Backbone of a 79 mm drone: it joins nose to body and carries the battery and boards. Datum: the upright axis, Z from the ground, front −Y.

- Battery: 35 × 30 × 73 mm, 155 g, loaded from the front between two 2 mm foam pads, each squeezed 0.5 mm, and strapped. A 50 g shock makes 76 N up or down.
- Below, at Z 55: M1.6 screws from underneath at (±29.2, ±17.6), and 2 mm pegs at (±27.1, ±12.5). Landings push up with 110 N on each side, through the legs of the nose's two brackets, at x ±25 to ±28.5. Between these the camera ball turns, up to Z 53, in a gap of the nose 46.6 mm wide.
- Body above, from Z 133: M1.6 screws at Z 138, parallel to each 45° line and 13 mm anticlockwise of it, entering 33 mm out along it. Its four keels, 1.2 mm thick, stand on the roof along these lines and back it. Over them lie the pockets of the folded arms, down to Z 136.2, and between the pockets, on ±X and ±Y, hollow pillars for leads and aerials.
- Boards: power, 22 × 34 mm holes, face at x −23, Z 83; transmitter, 20 mm square, x 23, Z 84. Both take 1.7 × 5 mm tapping screws; longer ones could reach the battery. A radio receiver is taped to the wall at x −19.8, Z 116.
- XT60 socket: y 28.5, Z 108 to 124.
- Two 3 mm aerials at radius 31, on +X and −Y, from Z 138.
- A cover of 38.2 mm inside radius slides over everything.

200 a year.

The battery sets the height. The floor's top is at Z 56 and the roof's underside at Z 132, so 76 mm holds the 73 mm pack and two pads squeezed to 1.5 mm.

Floor, roof and walls are 1 mm PA12, powder-printed upright in one piece, with inserts set afterwards. The side walls carry the landing. At their windows 16 mm of wall and two 8.7 mm flanges remain, so 110 N / 33.4 mm² gives a mean of 3.3 MPa. The brackets' legs push 4.9 mm outside the centre of that section, so bending adds up to 110 N × 4.9 mm / 46 mm³ = 11.7 MPa: 15 MPa at the flanges' edges, a third of PA12's 45 MPa. With the flanges, strength is no worry. Without them the legs would push 7.45 mm outside a flat wall, and 110 N × 7.45 mm / 2.67 mm³ = 307 MPa would break it. The flanges also stiffen this thin wall against buckling. The floor is doubled under the pack; the roof is single, and needs the body's keels behind it.

The front stays open for the battery. A narrow back wall with 3 mm flanges resists the strap, and carries a cradle to which the socket is tied. Bosses hold the boards 3.2 mm off the walls.

Openings in floor and roof pass leads and air. Both discs have a radius of 38 mm, 0.2 mm inside the cover, and the roof's edge is chamfered to lead it on.

The part in build123d (millimetres):

```python
"""Battery frame. It joins the nose to the slotted body. The pack slides in from the front; the boards stand beside it, its plug behind it and the aerials above it."""

import math
from functools import cache
from build123d import *

R = 39.5  # 80.6 mm over the screw heads
WALL = 1.0
LINING = 0.8
EDGE = 0.3  # lead-in of bores, spigots and shaft ends
FIT = 0.2
BODY_Z = 133
HEAD_Z = 217
ARMS = (-45, 45, 135, 225)  # front right, rear right, rear left, front left
M16_CLEAR = 1.8
TAPPER_PILOT = 1.35
M16_INSERT = (2.6, 3)
SLOT_NARROW, SLOT_WIDE = 13.5, 27
SLOT_TAPER_TOP, SLOT_TAPER_BOTTOM, SLOT_END_Z = 199.5, 168, 150.5
LOWER_SCREW_Z = 138
FRAME_SCREW_SIDE = 13
FRAME_BOSS = 33.2
PEG_D = 2
NOSE_TOP_Z = 55
CHEEK_GAP = 46.6
NOSE_SCREW = (29.2, 17.6)
BRACKET_PEG_AT = (27.1, 12.5)
FRAME_R, FRAME_SIDE, FRAME_HALF, FRAME_FLANGE_X, FLOOR_RIB = 38, 18.8, 16, 28.5, 3
FLOOR_Z = NOSE_TOP_Z + WALL
PACK_W = 35
PACK_D = 30
PACK_PLAY = 0.4
BACK_Y, BACK_W, BACK_FLANGE = PACK_D / 2 + 0.05, 14, 3
GUSSET_L, GUSSET_H = 5, 10
XT60 = (15.6, 8.1)
XT60_SOCKET_L = 16
XT60_GRIP = (10, 2.8, 0.6)
XT60_Y = 28.5
XT60_Z = 108
CABLE_TIE = (2.5, 1)
CRADLE_Y = XT60_Y - XT60[1] / 2
BOARD_X = 23  # face of the board bosses
POWER_Z = 83
POWER_HOLES = (22, 34)
VTX_Z = 84
VTX_HOLES = 20
RECEIVER_Z = 116
VIDEO_AERIAL_ANGLE, LINK_AERIAL_ANGLE, AERIAL_R, AERIAL_D, AERIAL_Z, AERIAL_GRIP = 0, 270, 31, 3, 138, 3  # in the pillars, above the pack
UP, DOWN = (Align.CENTER, Align.CENTER, Align.MIN), (Align.CENTER, Align.CENTER, Align.MAX)


def polar(r, angle, z=0.0, side=0.0):
    """A point at radius r in that direction, and side further anticlockwise."""
    c, s = math.cos(math.radians(angle)), math.sin(math.radians(angle))
    return (r * c - side * s, r * s + side * c, z)


def facing(at, way):
    """A place whose z points that way."""
    return Plane(origin=at, z_dir=way).location


def radial(angle, r, z, side=0.0):
    """Places on the four sides of the body, z pointing outward."""
    return [facing(polar(r, a + angle, z, side), polar(1, a + angle)) for a in ARMS]


def block(x, y, z, mode=Mode.ADD):
    """A box between two values of each coordinate."""
    with Locations((sum(x) / 2, sum(y) / 2, sum(z) / 2)):
        Box(abs(x[1] - x[0]), abs(y[1] - y[0]), abs(z[1] - z[0]), mode=mode)


def both(half):
    return (-half, half)


def four(piece, mode=Mode.ADD, angle=0.0):
    """Adds a feature that is drawn on +X at each of the arms."""
    with PolarLocations(0, 4, ARMS[0] + angle):
        add(piece, mode=mode)


def insert_hole(insert, clear, beyond=2):
    Cylinder(insert[0] / 2, insert[1], align=DOWN, mode=Mode.SUBTRACT)
    Cone(insert[0] / 2, insert[0] / 2 + EDGE, EDGE, align=DOWN, mode=Mode.SUBTRACT)
    Cylinder(insert[0] / 2 + EDGE, 0.5, align=UP, mode=Mode.SUBTRACT)
    Cylinder(clear / 2, insert[1] + beyond, align=DOWN, mode=Mode.SUBTRACT)


FRAME_INSERTS = radial(0, FRAME_BOSS - 0.1, LOWER_SCREW_Z, FRAME_SCREW_SIDE)
NOSE_SPOTS = [(sx * NOSE_SCREW[0], sy * NOSE_SCREW[1]) for sx in (1, -1) for sy in (-1, 1)]
POWER_PLANE = Plane((-BOARD_X, 0, POWER_Z), x_dir=(0, -1, 0), z_dir=(-1, 0, 0))
VTX_PLANE = Plane((BOARD_X, 0, VTX_Z), x_dir=(0, 1, 0), z_dir=(1, 0, 0))
POWER_SPOTS = [(sx * POWER_HOLES[0] / 2, sy * POWER_HOLES[1] / 2) for sx in (-1, 1) for sy in (-1, 1)]
VTX_SPOTS = [(sx * VTX_HOLES / 2, sy * VTX_HOLES / 2) for sx in (-1, 1) for sy in (-1, 1)]


@cache
def slot_prism(grow, start, end):
    """The keyhole that takes a folded arm, along +X."""
    narrow, wide = SLOT_NARROW / 2 + grow, SLOT_WIDE / 2 + grow
    with BuildPart() as prism:
        with BuildSketch(Plane.YZ.offset(start)):
            with BuildLine():
                Polyline((-wide, SLOT_END_Z), (-wide, SLOT_TAPER_BOTTOM), (-narrow, SLOT_TAPER_TOP), (-narrow, HEAD_Z + 1),
                         (narrow, HEAD_Z + 1), (narrow, SLOT_TAPER_TOP), (wide, SLOT_TAPER_BOTTOM), (wide, SLOT_END_Z))
                ThreePointArc((wide, SLOT_END_Z), (0, SLOT_END_Z - wide), (-wide, SLOT_END_Z))
            make_face()
        extrude(amount=end - start)
    return prism.part


roof, outer, guide, flange = BODY_Z - WALL, FRAME_SIDE + WALL, PACK_W / 2 + PACK_PLAY, FRAME_HALF - WALL
with BuildPart() as lug:
    block((FRAME_BOSS - 4.3, FRAME_BOSS - 0.1), (FRAME_SCREW_SIDE - 2.6, FRAME_SCREW_SIDE + 3.4), (roof, LOWER_SCREW_Z + 2.6))
    add(slot_prism(LINING + FIT, 2, R), mode=Mode.SUBTRACT)
with BuildPart() as holder:  # of an aerial, whose lead leaves underneath
    block((FRAME_R - 3, FRAME_R - 1.6), both(2), (roof, AERIAL_Z + 1))
    block((AERIAL_R, FRAME_R - 1.6), both(2), (AERIAL_Z + 1, AERIAL_Z + 1 + AERIAL_GRIP))
    with Locations((AERIAL_R, 0, AERIAL_Z + 1)):
        Cylinder(AERIAL_D / 2 + 1.1, AERIAL_GRIP, align=UP)
        Hole(AERIAL_D / 2 + 0.13)
with BuildPart() as cradle:  # the battery's socket is tied to it, with a rib in its grip
    low, high, tie = XT60_Z + 2, XT60_Z + XT60_SOCKET_L, XT60_Z + XT60_GRIP[0]
    for sx in (-1, 1):
        block((sx * (BACK_W / 2 - WALL), sx * BACK_W / 2), (BACK_Y, CRADLE_Y), (low, high + WALL))
    block(both(XT60[0] / 2), (CRADLE_Y - WALL, CRADLE_Y), (low, high))
    block(both(BACK_W / 2), (CRADLE_Y - WALL, CRADLE_Y + 1.5), (high, high + WALL))
    block(both(XT60[0] / 2 - 2), (CRADLE_Y, CRADLE_Y + XT60_GRIP[2] - 0.05), (tie - XT60_GRIP[1] / 2 + 0.1, tie + XT60_GRIP[1] / 2 - 0.1))
    block(both(BACK_W), (CRADLE_Y - WALL - CABLE_TIE[1] - EDGE, CRADLE_Y - WALL), (tie - 1.5, tie + 1.5), Mode.SUBTRACT)
with BuildPart() as frame:
    with BuildSketch(Plane.XY.offset(NOSE_TOP_Z)):
        Circle(FRAME_R)
        with PolarLocations(30.5, 2):
            SlotOverall(16, 6, rotation=90, mode=Mode.SUBTRACT)  # leads from the ball, with their plugs; air from the boards
        with PolarLocations(26, 2, 90):
            RectangleRounded(11, 26, 4, mode=Mode.SUBTRACT)  # air leaves past the ball
        with GridLocations(*[2 * size for size in BRACKET_PEG_AT], 2, 2):
            Circle(PEG_D / 2 + 0.1, mode=Mode.SUBTRACT)
    extrude(amount=WALL)
    with BuildSketch(Plane.XY.offset(NOSE_TOP_Z)):  # the floor is doubled under the pack
        RectangleRounded(CHEEK_GAP - 4 * FIT, 2 * FRAME_HALF, 1)
    extrude(amount=-WALL)
    with BuildSketch(Plane.XY.offset(roof)):
        Circle(FRAME_R)
        with PolarLocations(28.8, 4):
            RectangleRounded(12, 22, 4, mode=Mode.SUBTRACT)  # leads from the hollow pillars, air from the pockets
    extrude(amount=WALL)
    chamfer([e for e in frame.edges().filter_by(GeomType.CIRCLE) if abs(e.radius - FRAME_R) < 0.01 and abs(e.center().Z - roof) < 0.01], EDGE)  # leads the sleeve on
    with BuildSketch(Plane.XY.offset(FLOOR_Z)):
        with GridLocations(14, 14, 2, 2):
            RectangleRounded(10, 10, 2)
    extrude(amount=-2 * WALL, mode=Mode.SUBTRACT)
    four(lug.part)
    for sy in (-1, 1):
        block(both(CHEEK_GAP / 2 - 2 * FIT), (sy * flange, sy * FRAME_HALF), (NOSE_TOP_Z - WALL - FLOOR_RIB, NOSE_TOP_Z))
    for sx in (-1, 1):
        block((sx * FRAME_SIDE, sx * outer), both(FRAME_HALF), (FLOOR_Z, roof))
        for z in (FLOOR_Z + 6, roof - 6):
            block((sx * guide, sx * FRAME_SIDE), both(FRAME_HALF - 4), (z - 0.6, z + 0.6))
    with BuildSketch(Plane.XZ.offset(flange), Plane.XZ.offset(-FRAME_HALF)):  # flanges, from over the brackets' legs to under the lugs
        Polygon((outer, FLOOR_Z), (FRAME_FLANGE_X, FLOOR_Z), (FRAME_FLANGE_X, roof - GUSSET_H), (FRAME_FLANGE_X + GUSSET_L, roof), (outer, roof), align=None)
        mirror(about=Plane.YZ)
    extrude(amount=WALL)
    for sx, z, high in ((-1, POWER_Z, 28), (1, RECEIVER_Z - 3, 20)):  # the wall is shut between the video transmitter and the pack
        with BuildSketch(Plane.YZ):
            with Locations((0, z)):
                RectangleRounded(16, high, 4)
        extrude(amount=sx * outer, mode=Mode.SUBTRACT)
    block(both(BACK_W / 2), (BACK_Y, BACK_Y + WALL), (FLOOR_Z, roof))
    for sx in (-1, 1):  # flanges against the strap's pull
        block((sx * (BACK_W / 2 - WALL), sx * BACK_W / 2), (BACK_Y, BACK_Y + WALL + BACK_FLANGE), (FLOOR_Z, roof))
    add(cradle.part)
    with Locations(*[Rotation(0, 0, angle) for angle in (VIDEO_AERIAL_ANGLE, LINK_AERIAL_ANGLE)]):
        add(holder.part)
    with Locations(*[POWER_PLANE.location * Pos(*p) for p in POWER_SPOTS], *[VTX_PLANE.location * Pos(*p) for p in VTX_SPOTS]):
        Cylinder(2.1, BOARD_X - FRAME_SIDE, align=DOWN)
        Cylinder(TAPPER_PILOT / 2, BOARD_X - guide + 0.1, align=DOWN, mode=Mode.SUBTRACT)
    with Locations(*[facing((*p, NOSE_TOP_Z), (0, 0, -1)) for p in NOSE_SPOTS]):
        Cylinder(2.7, M16_INSERT[1] + 1, align=DOWN)
        insert_hole(M16_INSERT, M16_CLEAR)
    with Locations(*FRAME_INSERTS):
        insert_hole(M16_INSERT, M16_CLEAR, 1.3)

result = frame.part
```
